The end tines of an excavator root rake take glancing blows from stumps. Inside, each is braced against a cross tube. Outside there is only the tine's flat face, and this piece has to stiffen it.

- Base: the outer face of a 16 mm tine, about 135 mm deep where the tube's underside meets it. Take that level as datum, on the tine's centre line.
- The inner brace reaches 127 mm toward the tip from the datum. The stiffening should reach as far, and also run past the datum over the tube's end.
- Load: 5 kN sideways at the tip, 258 mm from the datum.
- The rake's width limit leaves 90 mm outside the tine.
- It drags through roots and stones, so nothing should hook on it.
- One serves each end of the rake: 300 a year.

A plate standing on edge adds the most stiffness for its weight. At the datum the moment is 5 kN × 258 mm = 1.3 kNm. The bare tine would see 224 MPa. With a rib 16 mm thick and 30 mm high, the stress there falls to about 150 MPa, at the rib's crest. S355 is enough.

The rib is 185 mm long: 127 mm toward the tip, to match the inner brace, and 58 mm the other way across the tube's end. Its 65 mm crest begins 2 mm past the datum, so the rib is almost at full height where the bending peaks.

Both ends slope down to 6 mm. Roots slide over them, and the edge is still thick enough to weld. The outline is laser cut and symmetrical, so the same piece fits either end of the rake. It uses only 30 of the 90 mm allowed.

The part in CadQuery (millimetres):

```python
"""Side rib.

The origin is the middle of its base, 34 mm toward the tip from the datum. x runs along the tine, y out from its face.
"""

import cadquery as cq

PLATE_T = 16                    # as thick as the tine
SIDE_RIB_L, SIDE_RIB_CREST, SIDE_RIB_H, SIDE_RIB_END_H = 185, 65, 30, 6

result = (
    cq.Workplane("XY")
    .polyline([
        (-SIDE_RIB_L / 2, 0),
        (SIDE_RIB_L / 2, 0),
        (SIDE_RIB_L / 2, SIDE_RIB_END_H),
        (SIDE_RIB_CREST / 2, SIDE_RIB_H),
        (-SIDE_RIB_CREST / 2, SIDE_RIB_H),
        (-SIDE_RIB_L / 2, SIDE_RIB_END_H),
    ])
    .close()
    .extrude(PLATE_T / 2, both=True)
)
```
